A camera head turns on a worm gear, and this is its wheel; 40 a year. The worm is hardened steel, single start, right hand, module 0.8 with a 12.8 pitch diameter, and its axis passes 26.4 from the wheel's. Measured from the face where an M12 nut clamps the wheel, the worm's axis is at 4 and a sleeve on the shaft meets the wheel at 19.5. The shaft is 15 across, with a 4 x 4 x 12 key centred at 10 and sunk 2.5. A reflective sensor looks at the wheel's sleeve-side face, 15.2 from the axis, and must see a mark 113 degrees anticlockwise from the key. Torque is 2 Nm, 3 at peak. The gear is greased and under a cover.

Centre distance and module leave 2 x 26.4 - 12.8 = 40 mm of pitch diameter, which is 50 teeth. The worm slides on every one of them, so the wheel is phosphor bronze against its hardened steel.

The toothed disc is 41.6 across and 8 wide, centred on the worm's axis. At 3 Nm a tooth takes 150 N, and bends with about 150 / (8 x 0.8 x 0.4) = 59 MPa. The teeth are hobbed straight across at the worm's 3.6 degree lead angle, without a throat. That gives less contact, but the wheel needs no exact height on the worm.

A 22 mm boss carries the bore on to 19.5, so nut and sleeve clamp the wheel squarely and the whole key is used. The keyway is broached. The sensor's mark is a plain 3 mm hole through the disc.

CAD program (CadQuery, mm):

```python
"""Worm wheel."""

from math import asin, cos, degrees, pi, radians, sin, tan
import cadquery as cq

SMALL_KEY = (4, 12, 2.5)
LEAD_IN = 0.5
MODULE = 0.8
WHEEL_TEETH = 50
WORM_PD = 12.8
WORM_WHEEL, WORM_WHEEL_BORE, INDEX_HOLE = [(MODULE * (WHEEL_TEETH + 2), 8), (22, 11.5)], [(15.03, 19.5)], [(-6, 14)]


def contour(steps, side=1):
    """(radius, z) along a turned outside (side 1) or bore (side -1), with a lead-in on each edge that stands out."""
    points, z = [], 0
    for k, (d, run) in enumerate(steps):
        rises = [side * (d - steps[j][0]) / 2 if 0 <= j < len(steps) else d for j in (k - 1, k + 1)]
        first, last = [0 if rise < 0.8 else LEAD_IN if rise > 2 and d > 30 else 0.3 for rise in rises]
        points += [(d / 2 - side * first, z), (d / 2, z + first), (d / 2, z + run - last), (d / 2 - side * last, z + run)]
        z += run
    return list(dict.fromkeys(points))


def half_section(steps, bore):
    return cq.Workplane("XZ").polyline(contour(steps) + contour(bore, -1)[::-1]).close()


def keyway_top(key, d):
    return d / 2 + key[0] - key[2] + 0.3


def keyway(key, d, run):
    return cq.Workplane("XY").box(keyway_top(key, d), key[0], run, centered=(False, True, False))


pitch, width = MODULE * WHEEL_TEETH / 2, WORM_WHEEL[0][1]
base, twist = pitch * cos(radians(20)), degrees(width * MODULE / WORM_PD / pitch)


def flank(r, side):
    pressure = pi / 2 - asin(base / r)
    angle = pi * MODULE / 4 / pitch + tan(pressure) - pressure - tan(radians(20)) + radians(20)
    return r * cos(angle), side * r * sin(angle)


root, middle, tip = (pitch - 1.25 * MODULE, pitch, pitch + 1.25 * MODULE)
outline = (
    cq.Workplane("XY")
    .moveTo(*flank(root, -1))
    .threePointArc(flank(middle, -1), flank(tip, -1))
    .lineTo(*flank(tip, 1))
    .threePointArc(flank(middle, 1), flank(root, 1))
    .close()
    .val()
)
gap = cq.Solid.makeLoft(
    [
        outline.moved(cq.Location(cq.Vector(0, 0, z), cq.Vector(0, 0, 1), turn))
        for z, turn in ((0, -twist / 2), (width, twist / 2))
    ],
    True,
)
gaps = (
    cq.Workplane("XY")
    .polarArray(0, 180 / WHEEL_TEETH, 360, WHEEL_TEETH)
    .eachpoint(lambda loc: gap.moved(loc))
)

result = (
    half_section(WORM_WHEEL, WORM_WHEEL_BORE)
    .revolve(360, (0, 0, 0), (0, 1, 0))
    .cut(gaps)
    .cut(keyway(SMALL_KEY, *WORM_WHEEL_BORE[0]))
    .cut(cq.Workplane("XY").pushPoints(INDEX_HOLE).circle(3 / 2).extrude(width))
)
```
